Hold a battery pack and its connector to a foam block inside a rolling ball.

- Section at the strap, from the block's centre: the block is 100 mm wide (x) and 25 thick (y).
- The pack sits in a pocket through the block, flush at the back. At the front its cells stand 5 mm proud, within 16 mm either side of the centre.
- The connector, 13 wide, 9 thick and 52 tall, lies on the front face at x = 23.
- A knock throws the pack forward with 30 N on average, 60 at the peak.
- The foam dents at 0.1 MPa, and nothing may be screwed into it.
- The user opens it by hand, without tools, to change cells.
- It is dry inside. One is needed.

A band right round the block needs no anchor in the foam, and hook-and-loop tape closes on itself by hand. I use 20 mm tape, 1.5 mm thick and about 300 mm long, cut from the roll by laser, which also seals the ends.

From its inner end it rises over the proud cells to the connector, crosses that, goes round the back of the block and returns over its own start. The bends have a 1.5 mm inside radius. The lap lies on the sloping front stretch, where the fingers reach it, from x = -32 to 12.

It runs almost straight over the cells, so a knock pulls it harder than the pack pushes: if it gives 5 mm at the 60 N peak, about 60 / (5/43 + 5/24) = 185 N. Over the 44 x 20 mm lap that is 0.2 MPa in shear, which may open it, and the block's foam corners will dent. Both need a test.

CAD program (FreeCAD, mm):

```python
"""Strap."""

import FreeCAD as App
import Part
from FreeCAD import Vector

BLOCK_W, BLOCK_T = 100, 25
CONNECTOR_W = 13
CONNECTOR_T = 9
CONNECTOR_X = 23
STRAP_W = 20
STRAP_T = 1.5
STRAP_BEND_R = 1.5
STRAP_LAP_FROM, STRAP_LAP_TO, STRAP_NAP = -32, 12, 0.05  # hooks and loops meet in the lap


def strap_path():
    """Corners of the strap's middle line: over the connector, round the block, and back onto itself."""
    x, y = (BLOCK_W + STRAP_T) / 2, (BLOCK_T + STRAP_T) / 2
    crest = Vector(CONNECTOR_X - CONNECTOR_W / 2, -y - CONNECTOR_T, 0)
    under = Vector(-x, STRAP_T - y, 0)
    along = (crest - under).normalize()
    lap = Vector(along.y, -along.x, 0) * (STRAP_T + STRAP_NAP)
    inner = lambda at: under + along * ((at - under.x) / along.x)
    outer = lambda at: inner(at - lap.x) + lap
    return [inner(STRAP_LAP_FROM), crest, crest + Vector(CONNECTOR_W, 0, 0), Vector(x, -y, 0), Vector(x, y, 0), Vector(-x, y, 0), outer(-x), outer(STRAP_LAP_TO)]


def strap_side(path, out):
    """Edges of one side of the strap, out from its middle line; every bend turns left."""
    normals = [Vector(a.y - b.y, b.x - a.x, 0).normalize() for a, b in zip(path, path[1:])]
    middle_r = STRAP_BEND_R + STRAP_T / 2
    r = middle_r + out
    edges = []
    at = path[0] - normals[0] * out
    for corner, n0, n1 in zip(path[1:], normals, normals[1:]):
        centre = corner + (n0 + n1) * (middle_r / (1 + n0.dot(n1)))
        start, end = centre - n0 * r, centre - n1 * r
        mid = centre - (n0 + n1).normalize() * r
        edges.append(Part.LineSegment(at, start).toShape())
        edges.append(Part.Arc(start, mid, end).toShape())
        at = end
    edges.append(Part.LineSegment(at, path[-1] - normals[-1] * out).toShape())
    return edges


middle = strap_path()
outside = strap_side(middle, STRAP_T / 2)
inside = strap_side(middle, -STRAP_T / 2)
first_end = Part.makeLine(inside[0].Vertexes[0].Point, outside[0].Vertexes[0].Point)
last_end = Part.makeLine(outside[-1].Vertexes[-1].Point, inside[-1].Vertexes[-1].Point)
profile = Part.Face(Part.Wire(outside + [last_end] + inside[::-1] + [first_end]))
strap = profile.extrude(Vector(0, 0, STRAP_W)).translated(Vector(0, 0, -STRAP_W / 2))

result = strap
Part.show(result)
```
